Twenty robot arms a year need a plate that stays on the wrist while an underwater gripper is put on and taken off by hand. Take the centre of the plate's arm-side face as datum.

Toward the arm it meets an ISO 9409-1-31.5-4-M5 flange: a 40 mm h8 rim, four M5 screws on a 31.5 mm circle at 45 degrees to the x axis, and a 5 mm pin on that circle on the x axis. Toward the gripper it enters a seat 62.6 x 50.6 mm and 4.35 mm deep, with 4 mm corners, and must hold the gripper's body 2 mm above the datum. It carries a 6 mm clinch stud on centre and two 3 mm locating pins at x ±24, y -20.5 mm. The gripper and its load weigh 0.53 kg and put about 0.25 N m on the plate. It works in sea water.

The load is small, so the interfaces set the sizes. The plate is 6.35 mm aluminium 6061-T6, which fills the 4.35 mm seat and stands 2 mm out of it. At 62 x 50 mm it has 0.3 mm of play all round; the pins do the locating.

A 40 mm recess, 2 mm deep, centres on the flange's rim and leaves 4.35 mm of metal. The M5 countersinks are 11.2 mm across and take 2.85 mm of that, so 1.5 mm of straight hole remains under each head and the gripper side stays flat.

The locating pins' holes are 2.97 mm for a press fit, the flange pin's hole is 5 mm and the stud's 6 mm. Both locating pins lie on one side of the centre, so a gripper turned round won't go on.

The blank is laser cut. The recess and holes are milled, because they locate, and the plate then needs a coat against sea water.

The model, in build123d:

```python
"""Adapter plate."""

import math
from build123d import *

EDGE_BREAK = 0.3
DOWEL_D = 3
DOWEL_FIT = 0.03
STUD_D = 6
ADAPTER_L = 62
ADAPTER_W = 50
ADAPTER_T = 6.35
ADAPTER_R = 4
FLANGE_PCD, FLANGE_HOLE, FLANGE_SINK, FLANGE_PIN = 31.5, 5.5, 11.2, 5  # ISO 9409-1-31.5-4-M5
FLANGE_RIM, FLANGE_RECESS = 40, 2  # an H7 recess centres on that flange's h8 rim
LOCATOR_X = 24
LOCATOR_Y = -20.5
SIDES = (-1, 1)
ON_FLOOR = (Align.CENTER, Align.CENTER, Align.MIN)
LOCATORS = [(side * LOCATOR_X, LOCATOR_Y) for side in SIDES]


def led_in(d, depth=None):
    """Sizes of a hole with a lead-in chamfer."""
    return {"radius": d / 2, "counter_sink_radius": d / 2 + EDGE_BREAK, "depth": depth, "counter_sink_angle": 90}


FLANGE_HOLES = [(FLANGE_PCD / 2 * math.cos(math.radians(a)), FLANGE_PCD / 2 * math.sin(math.radians(a))) for a in range(45, 360, 90)]

with BuildPart() as plate:
    with BuildSketch():
        RectangleRounded(ADAPTER_L, ADAPTER_W, ADAPTER_R)
    extrude(amount=ADAPTER_T)
    Cylinder(FLANGE_RIM / 2, FLANGE_RECESS, align=ON_FLOOR, mode=Mode.SUBTRACT)
    chamfer(plate.faces().sort_by(Axis.Z)[0].inner_wires()[0].edges(), EDGE_BREAK)
    with Locations(*[(x, y, ADAPTER_T) for x, y in FLANGE_HOLES]):
        CounterSinkHole(FLANGE_HOLE / 2, FLANGE_SINK / 2, counter_sink_angle=90)
    with Locations(Pos(FLANGE_PCD / 2, 0, FLANGE_RECESS) * Rot(180, 0, 0)):
        CounterSinkHole(**led_in(FLANGE_PIN))
    with Locations(*[Pos(x, y) * Rot(180, 0, 0) for x, y in LOCATORS]):
        CounterSinkHole(**led_in(DOWEL_D - DOWEL_FIT))
    Hole(STUD_D / 2)

result = plate.part
```
